A robot's front right corner is closed by a removable plastic cover, about 98 mm wide, held by magnets; this piece is what the cover sits on. The datum is the middle of the deck's slanting edge, at the deck's top. A deck tab, 12 mm wide and 2.5 mm thick, juts out 2.8 mm at 24 mm to the left, seen from outside. Three magnets rest 43.5 mm below the datum: two at 20 mm out and ±24 mm across, one at 46 mm out. Two 8 mm pegs drop in at 38 mm out, ±36 mm across. Two push buttons' leads with plugs pass inward 18.5 mm below the datum, at 1 mm and, away from the tab, 29 mm across. A 16 mm selector switch faces outward at 62 mm out, 64.5 mm down. Hands pull the cover and turn the switch. Dry rooms; 600 a year.

Magnets must hold on it, so it has to be steel. One 3 mm S235 sheet, laser-cut and bent twice to a Z, gives all three faces: a wall against the deck, a level shelf for the cover, and a lip that hangs down in front for the switch.

A notch in the wall's top edge takes the deck's tab and places the plate sideways for welding. The notch is open at the top, with 0.4 mm left under the tab, so the tab does not carry the plate: it must be clamped with its top edge flush with the deck's top until it is tacked. The shelf has two 8.4 mm holes for the pegs. With 0.4 mm of play these stop the cover from sliding or skewing, which magnets alone resist poorly.

The wall has two 22.3 mm holes, wide enough for the leads with their plugs on. The lip has a 16.2 mm hole for the switch, which is thus hidden until the cover is off. At 88 mm wide the plate stays inside the cover. It is powder-coated with the frame.

The part in OpenSCAD (millimetres):

```openscad
/* Button plate. Closes the front right corner; the buttons' leads and plugs pass through it, and its lip holds the brake release switch.

In this corner frame X points left, seen from outside, Y out of the corner and Z up from the floor.
The datum, the middle of the deck's slanting edge at the deck's top, lies at (0, -52.3, 216.5). */

$fn = 96;
EPS = 0.01;

WALL = 3;
SKIRT_X = 280;
SKIRT_Y = 435;
LEDGE_Z = 179;
LEDGE_DEPTH = 52;
MAGNET_T = 3;
PEG_D = 8;
PEG_PLAY = 0.4;
PEG_SPOTS = [[-36, -14], [36, -14]];
SCANNER_INSET = 48;
SHEET = 2;
THICK_SHEET = 2.5;
PLATE = 3;
DECK_Z = 214;
DECK_TOP = DECK_Z + THICK_SHEET;
DECK_X = SKIRT_X - LEDGE_DEPTH - WALL;
DECK_Y = SKIRT_Y - LEDGE_DEPTH - WALL;
DECK_CHAMFER = 60;
CORNER_EDGE = (DECK_X + DECK_Y - DECK_CHAMFER - SKIRT_X - SKIRT_Y + 2 * SCANNER_INSET) / sqrt(2);  // the deck's edge in a corner frame
// the deck's tab: its width, its play in the notch, and its place across
TAB = 12;
TAB_PLAY = 0.2;
CORNER_TAB_X = 24;
SHELF_Z = LEDGE_Z - WALL - MAGNET_T;
CORNER_PLATE_W = 88;
BUTTON_XS = [-29, 1];
BUTTON_Z = 198;
BUTTON_HOLE = 22.3;
RELEASE_Z = 152;
RELEASE_THREAD = 16;
INLET_Y = 10;
BOX_STANDOFF = [7.1, 35];
BOX_Z = SHELF_Z - BOX_STANDOFF[1] - SHEET;

// Points on a quarter turn or any other arc, from angle a to angle b.
function arc(centre, r, a, b, steps = $fn / 4) =
    [for (i = [0:steps]) let (t = a + (b - a) * i / steps) centre + r * [cos(t), sin(t)]];

// The section of the sheet in (y, z), bent at an inner radius of one thickness.
module bent(top, t) {
    wall_y = CORNER_EDGE + t;
    lip_bend = [INLET_Y - 2 * t, SHELF_Z - 2 * t];
    wall_bend = [wall_y + t, SHELF_Z + t];
    polygon(concat(
        [[INLET_Y, BOX_Z]],
        arc(lip_bend, 2 * t, 0, 90),
        arc(wall_bend, t, 270, 180),
        [[wall_y, top], [wall_y - t, top]],
        arc(wall_bend, 2 * t, 180, 270),
        arc(lip_bend, t, 90, 0),
        [[INLET_Y - t, BOX_Z]]
    ));
}

// A hole through a wall whose outer face lies at y.
module wall_hole(d, x, y, z) {
    translate([x, y + EPS, z])
        rotate([90, 0, 0])
            cylinder(d = d, h = PLATE + 2 * EPS);
}

// A wall notched for a tab of the deck, a shelf for the corner cover's magnets and pegs, and a lip behind that cover.
module corner_plate(top) {
    difference() {
        rotate([90, 0, 90])
            linear_extrude(CORNER_PLATE_W, center = true)
                bent(top, PLATE);
        translate([CORNER_TAB_X, CORNER_EDGE, DECK_TOP + TAB_PLAY / 2 - PLATE / 2])
            cube([TAB + TAB_PLAY, 3 * PLATE, PLATE], center = true);
        for (p = PEG_SPOTS)
            translate([p[0], p[1], SHELF_Z - PLATE - EPS])
                cylinder(d = PEG_D + PEG_PLAY, h = PLATE + 2 * EPS);
    }
}

difference() {
    corner_plate(DECK_TOP);
    for (x = BUTTON_XS)
        wall_hole(BUTTON_HOLE, x, CORNER_EDGE + PLATE, BUTTON_Z);
    wall_hole(RELEASE_THREAD + 0.2, 0, INLET_Y, RELEASE_Z);
}
```
